All motor cabling of a linear module ends at one place on its base, and this part is that place. Datum: on the base's side wall, at the height of its underside; x along the base from the plane of the plugs, y outward.

The wall has M4 threads at z 17: two to hold the part, at x −22 and −76, and an earth screw at x −60. Two M12 sockets face +x at y 24.5, z 20 and 48; each needs a 12.2 mm hole with a flat 5.5 from its centre. The cable chain's fixed end rests at z 5, with M4 screws at x −109, y 19.5 and 29.5. A cable clamp follows at x −94, M3, y 14 and 35.

A sensor vane sweeps past at y 6 to 8, above z 33. The machine's bed is at z 0. Plugs get yanked: allow 150 N along x.

Three faces are needed: one on the wall, one across it for the sockets and one flat for the chain. All three come from a single 4 mm sheet of S235, laser cut and bent twice.

The leg along the wall is 116 mm long and stops at z 27.5, under the vane. The panel starts its upper part 12 mm out from the wall, so the vane passes between with over 4 mm to spare. It rises to z 60 and holds both sockets, 28 mm apart, in keyed holes that stop them turning. A pull of 150 N on the upper socket bends and twists its 26.5 mm high root, with about 40 MPa each.

At the other end a tab, 28 mm wide, is bent out with its top at z 5 and its underside 1 mm above the bed. A notch 5 mm wide frees that bend from the leg. The tab is tapped for chain and clamp, and the part is zinc plated.

The model, in build123d:

```python
"""Socket bracket. Its origin is its outer corner on the wall, level with the base's underside; its tab carries the cables' fixed end."""

from build123d import *

CLEAR = {2: 2.4, 3: 3.4, 4: 4.5, 5: 5.5, 6: 6.6}
SHEET = BEND_R = 1.5
BASE_W = 135
CABLE_Y = 92
CHAIN_HOLES = 10
SADDLE_HOLES = 21
ANCHOR_L, ANCHOR_Y, ANCHOR_CHAIN_X, ANCHOR_SADDLE_X = 28, 109, 7, 22
PANEL_T = 4
PANEL_W = 25
PANEL_LEG = 116
PANEL_R = 3
PANEL_FOOT_Z, PANEL_LEG_Z, PANEL_TOP_Z, RELIEF_W = 1, 27.5, 60, 5
PANEL_HOLES_X = (-22, -76)
PANEL_HOLE_Z = 17
EARTH_X = -60
PANEL_SOCKETS = {"power": 20, "encoder": 48}  # heights
SOCKET_Y, TAB_W, TAB_Z = CABLE_Y - BASE_W / 2, ANCHOR_Y - BASE_W / 2, PANEL_FOOT_Z + PANEL_T
M12_HOLE = 12.2
M12_FLAT = 5.4
UNDER_Z = (Align.CENTER, Align.CENTER, Align.MAX)


def outline(corners):
    """A face through corners (u, v) or (u, v, radius)."""
    with BuildSketch() as face:
        Polygon(*[c[:2] for c in corners], align=None)
        for u, v, *radius in corners:
            if radius:
                fillet(face.vertices().sort_by_distance((u, v, 0))[0], radius[0])
    return face.sketch


def facing(point, normal):
    return Location(Plane(origin=point, z_dir=normal))


def bore(d, depth, lead_in=0.0):
    """A plain hole under z = 0, with a chamfer at its mouth."""
    with BuildPart() as hole:
        Cylinder(d / 2, depth, align=UNDER_Z)
        if lead_in:
            Cone(d / 2, d / 2 + lead_in, lead_in, align=UNDER_Z)
    return hole.part


def angle_section(leg, flange, t=SHEET):
    """Sheet bent through 90 degrees on a radius of its thickness, with its outer corner at the origin: the leg runs along -u, the flange along +v."""
    return outline([(-leg, 0), (0, 0, 2 * t), (0, flange), (-t, flange), (-t, t, t), (-leg, t)])


SADDLE_SCREWS_Y = [CABLE_Y + side * SADDLE_HOLES / 2 for side in (-1, 1)]


def anchor_threads(x, y):
    """(x, y, d) of the threads for the chain's end and the saddle, on a shelf that starts at x, for a piece whose origin lies at y."""
    return ([(x + ANCHOR_CHAIN_X, CABLE_Y + side * CHAIN_HOLES / 2 - y, 4) for side in (-1, 1)]
            + [(x + ANCHOR_SADDLE_X, screw_y - y, 3) for screw_y in SADDLE_SCREWS_Y])


def socket_hole(d, flat):
    """The keyed panel cut-out of an M12 socket."""
    with BuildSketch() as hole:
        Circle(d / 2)
        with Locations((0, flat)):
            Rectangle(d, d, align=(Align.CENTER, Align.MIN), mode=Mode.SUBTRACT)
    return hole.sketch


def panel_face():
    """The socket bracket's panel (y, z), from its foot at the wall round to its top there; the sensor flag passes between it and the wall."""
    inner, outer = SOCKET_Y - PANEL_W / 2, SOCKET_Y + PANEL_W / 2
    return [(0, PANEL_FOOT_Z), (outer, PANEL_FOOT_Z, PANEL_R), (outer, PANEL_TOP_Z, PANEL_R), (inner, PANEL_TOP_Z, PANEL_R),
            (inner, PANEL_LEG_Z, PANEL_R), (0, PANEL_LEG_Z)]


def tab_relief():
    """The notch (x, z) in the bracket's leg that frees the bend of its tab."""
    x, top = ANCHOR_L - PANEL_LEG, PANEL_FOOT_Z + 3 * PANEL_T
    return [(x, top, 2), (x + RELIEF_W, top, 2), (x + RELIEF_W, PANEL_FOOT_Z)]


root, bend_top = ANCHOR_L - PANEL_LEG, PANEL_FOOT_Z + 2 * PANEL_T
with BuildPart() as bracket:
    extrude(angle_section(PANEL_LEG, SOCKET_Y + PANEL_W / 2, PANEL_T), PANEL_TOP_Z)
    extrude(Plane.YZ * outline(panel_face()), PANEL_LEG, both=True, mode=Mode.INTERSECT)
    extrude(Plane.XZ * outline([(-PANEL_LEG, PANEL_FOOT_Z), (-PANEL_LEG, bend_top), (root, bend_top), *tab_relief()]), PANEL_T, both=True, mode=Mode.SUBTRACT)
    corner = Plane(origin=(root, 0, PANEL_FOOT_Z), x_dir=(0, 0, -1), z_dir=(1, 0, 0))
    extrude(corner * angle_section(3 * PANEL_T, TAB_W, PANEL_T), ANCHOR_L, dir=(-1, 0, 0))
    fillet(bracket.edges().filter_by(Axis.Z).group_by(Axis.Y)[-1], PANEL_R)
    with BuildSketch(Plane.YZ), Locations([(SOCKET_Y, z) for z in PANEL_SOCKETS.values()]):
        add(socket_hole(M12_HOLE, M12_FLAT + 0.1))
    extrude(amount=-PANEL_T, mode=Mode.SUBTRACT)
    with Locations([facing((x, PANEL_T, PANEL_HOLE_Z), (0, 1, 0)) for x in (*PANEL_HOLES_X, EARTH_X)]):
        add(bore(CLEAR[4], PANEL_T), mode=Mode.SUBTRACT)
    for x, y, d in anchor_threads(-PANEL_LEG, BASE_W / 2):
        add(Pos(x, y, TAB_Z) * bore(d, PANEL_T), mode=Mode.SUBTRACT)

result = bracket.part
```
